Design the closure that seals a glass laboratory bottle by hand torque alone, up to 2.9 N·m, and lets it vent in 121 °C steam when loosened half a turn; it is also stored at −40 °C and wiped with ethanol and bleach. With heights taken from the glass rim, the neck has a GL45 thread (45 mm nominal, 4 mm pitch, single start, right-hand) at full depth from 5.2 to 20.5 mm down, a bead 47.4 mm across at 24 mm down, and a bore of 29.5 to 30.5 mm whose edge is rounded to 0.8 mm. The rim is flat out to 37.4 mm across, and round it sits a soft pouring edge, 41.4 mm across, that stands 0.3 mm above the rim and must not be crushed. The yearly need is 200,000.

One moulded piece of polypropylene does it all: it bears the steam and springs enough to seal without a liner. Below about 0 °C it turns brittle: it bears the cold store, but a frozen cap must not be knocked.

The seal is a plug with a 20° conical outside, 4 mm long, that wedges into the bore's rounded edge. Across the bore's tolerance the cap only stops 0.69 mm higher or lower. The tip is 29.1 mm across, so it enters the narrowest bore. In a 30 mm bore a stop ring 0.5 mm high has 1 mm left before it meets the rim; when it lands, the pouring edge still has 0.2 mm.

The thread engages 2.5 turns. Half a turn back lifts the cone 2 mm, and two turns still hold. The mouth, 48 mm across, guides the cap onto the thread and stays at least 1.5 mm above the bead, even with the stop ring landed.

Forty flutes give grip and widen upward, so the cavity draws off the top. The plug thins toward its tip and leaves the unscrewing core freely. A dimple sinks the gate's scar.

The part in FreeCAD (millimetres):

```python
"""Cap, mouth down. Its origin is the middle of its mouth; shut on a 30 mm bore, the glass rim lies 21.5 above that.

RIM_Z, LEDGE_Z, THREAD_TOP and CAP_Z are heights above the bottle's foot.
"""

import math
import FreeCAD as App
import Part
from FreeCAD import Vector


def lean(height, angle):
    """How far a face at that angle to the axis runs sideways over that height."""
    return height * math.tan(math.radians(angle))


THREAD_R = 45 / 2
PITCH = 4
TURNS = 2.5  # engaged at full depth when shut
RIM_Z = 225
BORE_R, BORE_EDGE = 15, 0.8  # GL45 neck: bore 30, whose rounded edge is the seal's seat
LEDGE_Z = RIM_Z - 4.7  # ledge on the neck where its thread begins
THREAD_TOP, CHAMFER = LEDGE_Z, 0.5  # the thread starts through its chamfer
CAP_H, BAND_R, BAND_H, DRAFT = 25, 26.8, 6, 1
GRIP_R, GRIP_DRAFT, EDGE_R = 25.5, 1.5, 1.5
FLUTES, FLUTE_R, FLUTE_DEPTH = 40, 2.6, 0.7
DIMPLE_R, DIMPLE_DEPTH = 2.2, 0.4
CAP_TOP, MOUTH_R, MOUTH_H, INSIDE_FILLET = 2, 24, 4, 0.5
CEILING = CAP_H - CAP_TOP
PLUG_L, PLUG_TIP, PLUG_ANGLE = 4, 0.6, 20
PLUG_PRESS = 0.2  # a side, dry at 2.9 N m, taken up by the plug and the cap's top together
STOP_R, STOP_W, STOP_H = 17.6, 1.2, 0.5  # ring that lands on the rim and spares the pouring edge
TAKE_UP = 1  # travel left before it lands, for a wide bore or a plug that has set
CAP_Z = RIM_Z + TAKE_UP + STOP_H - CEILING
SEAL_R = BORE_R + BORE_EDGE * (1 - math.cos(math.radians(PLUG_ANGLE)))  # where the cone touches the glass
SEAL_DEPTH = STOP_H + TAKE_UP + BORE_EDGE * (1 - math.sin(math.radians(PLUG_ANGLE)))  # under the ceiling
CAP_THREAD_Z = THREAD_TOP - CHAMFER - TURNS * PITCH - CAP_Z
THREAD_PLAY = 0.3  # a side, in the plain bore under the cap's thread


def outline(corners):
    """A line through (radius, height, corner radius), closed from its last point to its first."""
    points = [Vector(c[0], 0, c[1]) for c in corners]
    edges = []
    last = points[0]
    for i in range(1, len(corners) - 1):
        point, radius = points[i], corners[i][2]
        if radius == 0:
            edges.append(Part.LineSegment(last, point).toShape())
            last = point
            continue
        back = (points[i - 1] - point).normalize()
        ahead = (points[i + 1] - point).normalize()
        half = back.getAngle(ahead) / 2
        setback = radius / math.tan(half)
        start, end = point + back * setback, point + ahead * setback
        middle = point + (back + ahead).normalize() * (radius / math.sin(half) - radius)
        edges.append(Part.LineSegment(last, start).toShape())
        edges.append(Part.Arc(start, middle, end).toShape())
        last = end
    edges.append(Part.LineSegment(last, points[-1]).toShape())
    edges.append(Part.LineSegment(points[-1], points[0]).toShape())
    return Part.Wire(edges)


root_r = SEAL_R + PLUG_PRESS + lean(SEAL_DEPTH, PLUG_ANGLE)
tip_r = root_r - lean(PLUG_L, PLUG_ANGLE)
stop_lean = lean(STOP_H, PLUG_ANGLE)

profile = outline([
    # Shell: band, grip, top, thread and the wider mouth that leads to it
    (0, CAP_H, 0), (GRIP_R - lean(CAP_H - BAND_H, GRIP_DRAFT), CAP_H, EDGE_R), (GRIP_R, BAND_H, 0),
    (BAND_R - lean(BAND_H, DRAFT), BAND_H, 0.3), (BAND_R, 0, 0),
    (MOUTH_R, 0, 0), (MOUTH_R - lean(MOUTH_H, DRAFT), MOUTH_H, 0), (THREAD_R + THREAD_PLAY, BAND_H, 0),
    (THREAD_R, CAP_THREAD_Z, 0), (THREAD_R, CEILING, INSIDE_FILLET),
    # Stop ring
    (STOP_R + STOP_W / 2, CEILING, INSIDE_FILLET), (STOP_R + STOP_W / 2 - stop_lean, CEILING - STOP_H, 0),
    (STOP_R - STOP_W / 2 + stop_lean, CEILING - STOP_H, 0), (STOP_R - STOP_W / 2, CEILING, INSIDE_FILLET),
    # Plug, which narrows to its tip on both faces
    (root_r, CEILING, INSIDE_FILLET), (tip_r, CEILING - PLUG_L, 0),
    (tip_r - PLUG_TIP, CEILING - PLUG_L, 0), (tip_r - PLUG_TIP - lean(PLUG_L, DRAFT), CEILING, INSIDE_FILLET),
    (0, CEILING, 0)])
cap = Part.Face(profile).revolve(Vector(0, 0, 0), Vector(0, 0, 1), 360)

# Flutes
flute = Part.makeCone(FLUTE_R, FLUTE_R + lean(CAP_H - BAND_H, DRAFT), CAP_H - BAND_H,
                      Vector(GRIP_R + FLUTE_R - FLUTE_DEPTH, 0, BAND_H))
cap = cap.cut([flute.rotated(Vector(0, 0, 0), Vector(0, 0, 1), i * 360 / FLUTES) for i in range(FLUTES)])

# Dimple that sinks the gate's scar
dimple = Part.makeCone(DIMPLE_R - lean(DIMPLE_DEPTH, 45), DIMPLE_R, DIMPLE_DEPTH,
                       Vector(0, 0, CAP_H - DIMPLE_DEPTH))
cap = cap.cut(dimple).removeSplitter()

result = cap
Part.show(result)
```
